A driverless truck charges through two copper bars on its flank. We need the insulator that carries them, 300 a year.

Datum is the outer face of the steel side plate, 8 mm thick, and the centre of the charging place. The bars are 160 × 30 × 6 mm with 7 mm corner radii. They lie level, 35 mm above and below the centre. Behind each bar, 55 mm either side of the centre, a copper post comes through 32 mm holes in the side plate. The posts' noses are 14 mm thick and 8.2 mm long, and their shoulders are 20 mm wide. Post and bar are bolted together and must touch metal to metal.

The charger gives 28.8 V and 90 A, and its sprung contacts press on from the side once the truck stands still. They must meet only the bars. A flat area 300 mm long and 190 mm high is free. Expect warmth at the joints.

The insulator must stay stiff beside warm copper, so I mill it from phenolic laminate, which does not soften as a thermoplastic would. It is a plate of 200 × 140 × 12 mm.

Two pockets, 4 mm deep and 0.8 mm larger than the bars, hold them in place. The bars stand 2 mm proud, so the contacts meet copper alone. Between the pockets 39 mm of laminate keep the poles apart.

Under the bars 8 mm remain. The 8.2 mm noses pass through 14.5 mm holes and reach the bars first, so the bolted joint squeezes no laminate and cannot work loose as it ages.

Four M6 screws near the corners hold the block to the side plate. Their holes are 8 mm wide for steel sleeves that take the preload, and are opened to 13 mm above the lowest 5 mm. The heads then end flush with the block's face, below the bars.

The model, in FreeCAD:

```python
"""Charge block."""

import FreeCAD as App
import Part
from FreeCAD import Vector

BOTH = (-1, 1)


def corners(dx, dy, x=0, y=0):
    return [(x + i * dx, y + j * dy) for i in BOTH for j in BOTH]


LIMITER_HOLE = 8
CHARGE_BLOCK = (200, 140, 12)
CHARGE_BAR = (160, 30, 6)
CHARGE_SINK = 4
CHARGE_R = 7
CHARGE_STUDS, CHARGE_SCREWS, CHARGE_BORE, CHARGE_GRIP = corners(55, 35), corners(89, 60), 13, 5
CHARGE_NOSE = (14, CHARGE_BLOCK[2] - CHARGE_SINK + 0.2)


def rounded_box(w, h, r, z0, z1, y=0):
    box = Part.makeBox(w, h, z1 - z0, Vector(-w / 2, y - h / 2, z0))
    upright = [e for e in box.Edges if e.BoundBox.ZLength > (z1 - z0) / 2]
    return box.makeFillet(r, upright)


def pegs(d, points, z0, z1):
    return [Part.makeCylinder(d / 2, z1 - z0, Vector(x, y, z0)) for x, y in points]


CHARGE_ROWS = sorted({v for _, v in CHARGE_STUDS})

w, h, t = CHARGE_BLOCK
part = rounded_box(w, h, 10, 0, t)
part = part.cut([
    rounded_box(CHARGE_BAR[0] + 0.8, CHARGE_BAR[1] + 0.8, CHARGE_R, t - CHARGE_SINK, t, v)
    for v in CHARGE_ROWS
])
part = part.cut(pegs(CHARGE_NOSE[0] + 0.5, CHARGE_STUDS, 0, t))
part = part.cut(pegs(LIMITER_HOLE, CHARGE_SCREWS, 0, t))
part = part.cut(pegs(CHARGE_BORE, CHARGE_SCREWS, CHARGE_GRIP, t))

result = part.removeSplitter()
Part.show(result)
```
